A toy blows mist from a small water tank. This part closes the filler, and a child takes it out to refill.

- The filler is a plastic tube with a flat end, 6.8 mm outside. Its bore is 4.13 mm at the mouth and widens inward by 1° a side.
- The toy's skin surrounds it with a 7.3 mm hole.
- As water is used, air must get in, or the mist stops.
- No water may run out in any position of the toy; the water then stands at most 40 mm high.
- Pulled out and pushed in with bare fingers, hundreds of times.
- Tap water, room temperature, 100,000 a year.

Sealing a tapered plastic bore again and again asks for something soft that recovers: silicone, pressed in a mould.

The stem is 4.8 mm across and 5 long, so the bore squeezes it by about 12% and the taper helps to keep it in. It is hollow, which makes it easier to push in, and its tip is bevelled to find the hole. A 6.8 mm head stops on the tube's end and passes the skin's hole. On it stands a 3.2 mm nub, 6 mm high, as one of 1.2 mm would be too low for fingertips to pinch. Its grip is still to be tested. The hollow runs up into it, so that the pinhole stays short, at 0.8 mm.

Air enters through a 0.5 mm pinhole in the nub. The squeeze must not shut the way to it. Silicone keeps its volume: with a 1.5 mm bore, the stem's 16.4 mm² would have to go into a mouth of 13.4 mm², and the bore would close unless the stem stretched by over a fifth. So the bore is 2.8 mm wide as far as the head. The stem then has 11.9 mm² of silicone, which leaves 1.5 mm² open, or 0.7 mm² if the stem is moulded 0.1 mm too thick; a 2.6 mm bore would then close. That the 1 mm wall seals without folding is still to be tested. Surface tension holds water in the pinhole up to 4 × 0.072 / 0.0005 = 576 Pa, or 59 mm of water, more than the 45 mm that can stand on it: 40 mm with a 1.2 mm nub, and 4.8 mm more with this one. A knock or a squeeze may still press out a drop. The plug is loose once pulled, and small enough to lose. A small child can also choke on it, as it fits whole in the 31.7 mm small-parts cylinder: the toy must be sold for ages three and up, with the small-parts warning.

CAD program (CadQuery, mm):

```python
"""Filler plug. The filler squeezes it 12%, and its bore is wide enough to stay open then. Its pinhole lets air into the tank, and is too fine for the water's head."""

import cadquery as cq

plug = (
    cq.Workplane("XZ")
    .polyline([
        (1.45, -5), (1.8, -5), (2.4, -4.2), (2.4, 0), (3.4, 0), (3.4, 1.4), (1.6, 1.8),
        (1.6, 7.8), (0.25, 7.8), (0.25, 7), (0.7, 6.6), (0.8, 1), (1.4, 0.4),
    ])
    .close()
    .revolve(360, (0, 0, 0), (0, 1, 0))
)

result = plug
```
